Soft end for a drone's landing runner: it touches the ground first and closes the open tube.

1. The runner is a level aluminium tube, 17.2 mm outside and 15.2 mm inside, cut square, with at least 100 mm free at its end.
2. Other fittings on the tube reach 10.7 mm below its axis and should clear flat ground by 2 mm or more.
3. Each foot takes 147 N in a hard landing.
4. It must stay on when dragged over grass, yet be replaceable by hand, with no tools or glue.
5. Sun, mud and farm chemicals.
6. 8,000 a year.

A push-on rubber cap answers the hand fitting and the soft landing together. EPDM keeps its stretch outdoors, and the shape is simple to compression mould on a core pin.

The bore is 16.4 mm, 0.4 mm tight on each side, and grips 47.5 mm of tube. That length keeps it on when it is dragged. A wider mouth, 18 mm across, starts it over the tube's edge.

The outside is 26 mm, so the tube's axis stands 13 mm up and the fittings clear the ground by 2.3 mm. That leaves 4.4 mm of rubber under the tube for the landing. The end is closed by 5.5 mm of solid rubber, which keeps the cut edge from punching through and mud out of the tube.

The full diameter lies only between 27.5 and 42.5 mm from the mouth; both ends taper, so the mouth's edge doesn't catch on grass. Two grooves, 2 mm wide and 1.8 mm deep, ring this contact zone.

CAD program (build123d, mm):

```python
"""Foot."""

from build123d import *

RUBBER_GRIP = 0.4  # a side, wherever moulded rubber is pushed on or in
LEG_D = 17.2
SKID_L, FOOT_FROM, FOOT_L, FOOT_D, FOOT_GROOVES = 428, 166.5, 53, 26, (28.5, 42.5)

outer, bore, depth = FOOT_D / 2, LEG_D / 2 - RUBBER_GRIP, SKID_L / 2 - FOOT_FROM
first, second = FOOT_GROOVES
with BuildPart() as foot:
    with BuildSketch(Plane.XZ) as section:
        Polygon((0, bore + 0.8), (1.4, bore), (depth, bore), (depth, 0), (FOOT_L, 0), (FOOT_L, outer - 1.8), (second, outer), (first - 1, outer), (0, outer - 2.2), align=None)
        fillet(section.vertices().group_by(Axis.X)[-1].sort_by(Axis.Y)[-1], 3.5)
        with Locations((first, outer), (second, outer)):
            SlotOverall(3.6, 2, rotation=90, mode=Mode.SUBTRACT)
    revolve(axis=Axis.X)

result = foot.part
```
